- Carries one motor, one leg and a guard corner of a quadcopter that pupils crash and repair.
- Datum: u outward from the craft's centre, v across, in mm.
- Root rests on a centre plate that ends at u = 57; M3 at u = 47.5, v = ±7.5.
- Motor at u = 125: flat base 28 across, four M3 on a 16 x 19 cross turned 50°, screwed from below; its shaft end needs an 8 mm opening.
- Three 1.6 mm motor leads drop at (125, 10.8). Motor, leads and plug must come off together.
- Rib beneath, 3.2 thick, on the axis to u = 153: M3 at u = 115 and 135; tab at 146 to 151, 3 high.
- Guard corner under the tip, M3 at u = 170.
- Loads: 7 N up at the motor; 10 N sideways at a foot 96 below.
- 1,200 a year.

Thrust is a small load here and crashes are the large one, so I want a tough laminate: FR4, 3.2 mm, routed as a bare board. At the centre plate's edge the arm is 25 mm wide and bends at 7 x 68 / 42.7 = 11 MPa under thrust. Where it is 20 mm wide, the foot load twists it at 960 / 62 = 15 MPa.

Toward the root it widens on R65 sweeps to about 39 mm, which leaves room for two screws side by side. Under the motor is a round pad, 30 mm across, blended at R15.

The leads need a way down, but a closed hole would trap the plug. A notch 6 mm wide, open at the pad's edge, lets them slip out sideways. It leaves about 3 mm of laminate to the nearest motor holes.

The rib screws at 115 and 135 lie under the motor's base, so they are countersunk. The root and tip screws get the same sink. The slot for the rib's tab is 3.5 mm wide.

CAD program (FreeCAD, mm):

```python
"""Arm."""

import math
import FreeCAD as App
import Part
from FreeCAD import Vector

LAMINATE = 3.2  # the frame's glass-epoxy, 1/8 inch board stock
M3_HOLE = 3.4
M3_SINK = 6.72  # ISO 10642 M3 head
TAB_SLOT = LAMINATE + 0.3
MOTOR_U = 125
ARM_W, ARM_ROOT, ARM_TIP = 20, 35, 177
ARM_ROOT_R, ARM_TIP_R = 5, 7
WAIST_R = 65  # the sweep from one arm into the next
PAD_R, PAD_BLEND = 15, 15
ROOT_SCREWS = [(47.5, 7.5), (47.5, -7.5)]
TIP_SCREW_U = 170
TIP_SLOT = (143, 165)
MOTOR_CROSS = 50  # turned so that a driver passes the leg on its way to every screw
MOTOR_HOLES = [(r * math.cos(math.radians(MOTOR_CROSS + 90 * k)), r * math.sin(math.radians(MOTOR_CROSS + 90 * k))) for k, r in enumerate((8, 9.5, 8, 9.5))]  # 16 x 19 motor cross
MOTOR_RELIEF = 8
PHASE_V = 10.8
LEAD_NOTCH_U, LEAD_NOTCH_W = 124, 6  # open to the side, so that a motor comes off with its plug
RIB_LEG_SCREW_U = (115, 135)


def drill(points, d, top):
    return [Part.makeCylinder(d / 2, top, Vector(x, y, 0)) for x, y in points]


def countersink(points, top):
    r = M3_SINK / 2  # a 90 degree cone is as deep as its radius
    cones = [Part.makeCone(0, r, r, Vector(x, y, top - r)) for x, y in points]
    return drill(points, M3_HOLE, top) + cones


def slot(a, b, width):
    """A slot through the laminate, with its end arcs centred on a and b."""
    tip = (b - a).normalize() * (width / 2)
    side = Vector(-tip.y, tip.x, 0)
    wire = Part.Wire([
        Part.LineSegment(a - side, b - side).toShape(),
        Part.Arc(b - side, b + tip, b + side).toShape(),
        Part.LineSegment(b + side, a + side).toShape(),
        Part.Arc(a + side, a - tip, a - side).toShape(),
    ])
    return Part.Face(wire).extrude(Vector(0, 0, LAMINATE))


def corners(shape, test):
    """The upright edges whose x and y pass the test."""
    return [e for e in shape.Edges
            if abs(e.CenterOfMass.z - LAMINATE / 2) < 0.01 and test(e.CenterOfMass.x, e.CenterOfMass.y)]


blend = ARM_W / 2 + WAIST_R
sweep = math.asin((blend - ARM_ROOT) / WAIST_R)


def waist(angle, side):
    return Vector(blend - WAIST_R * math.sin(angle), side * (blend - WAIST_R * math.cos(angle)), 0)


tip_low = Vector(ARM_TIP, -ARM_W / 2, 0)
tip_high = Vector(ARM_TIP, ARM_W / 2, 0)
outline = Part.Wire([
    Part.Arc(waist(sweep, -1), waist(sweep / 2, -1), waist(0, -1)).toShape(),
    Part.LineSegment(waist(0, -1), tip_low).toShape(),
    Part.LineSegment(tip_low, tip_high).toShape(),
    Part.LineSegment(tip_high, waist(0, 1)).toShape(),
    Part.Arc(waist(0, 1), waist(sweep / 2, 1), waist(sweep, 1)).toShape(),
    Part.LineSegment(waist(sweep, 1), waist(sweep, -1)).toShape(),
])
arm = Part.Face(outline).extrude(Vector(0, 0, LAMINATE))
arm = arm.fuse(Part.makeCylinder(PAD_R, LAMINATE, Vector(MOTOR_U, 0, 0))).removeSplitter()
arm = arm.makeFillet(PAD_BLEND, corners(arm, lambda x, y: abs(x - MOTOR_U) < PAD_R and abs(y) > 1))
arm = arm.makeFillet(ARM_ROOT_R, corners(arm, lambda x, y: x < ARM_ROOT + 0.01))
arm = arm.makeFillet(ARM_TIP_R, corners(arm, lambda x, y: x > ARM_TIP - 0.01))

arm = arm.cut(slot(Vector(TIP_SLOT[0] + TAB_SLOT / 2, 0, 0), Vector(TIP_SLOT[1] - TAB_SLOT / 2, 0, 0), TAB_SLOT))
arm = arm.cut(slot(Vector(LEAD_NOTCH_U, PHASE_V, 0), Vector(LEAD_NOTCH_U, 2 * PAD_R - PHASE_V, 0), LEAD_NOTCH_W))
arm = arm.makeFillet(1, corners(arm, lambda x, y: abs(x - LEAD_NOTCH_U) < LEAD_NOTCH_W / 2 + 0.1 and y > PHASE_V + 1))

holes = drill([(MOTOR_U, 0)], MOTOR_RELIEF, LAMINATE)
holes += drill([(MOTOR_U + u, v) for u, v in MOTOR_HOLES], M3_HOLE, LAMINATE)
holes += countersink(ROOT_SCREWS + [(u, 0) for u in (*RIB_LEG_SCREW_U, TIP_SCREW_U)], LAMINATE)
for hole in holes:
    arm = arm.cut(hole)

result = arm
Part.show(result)
```
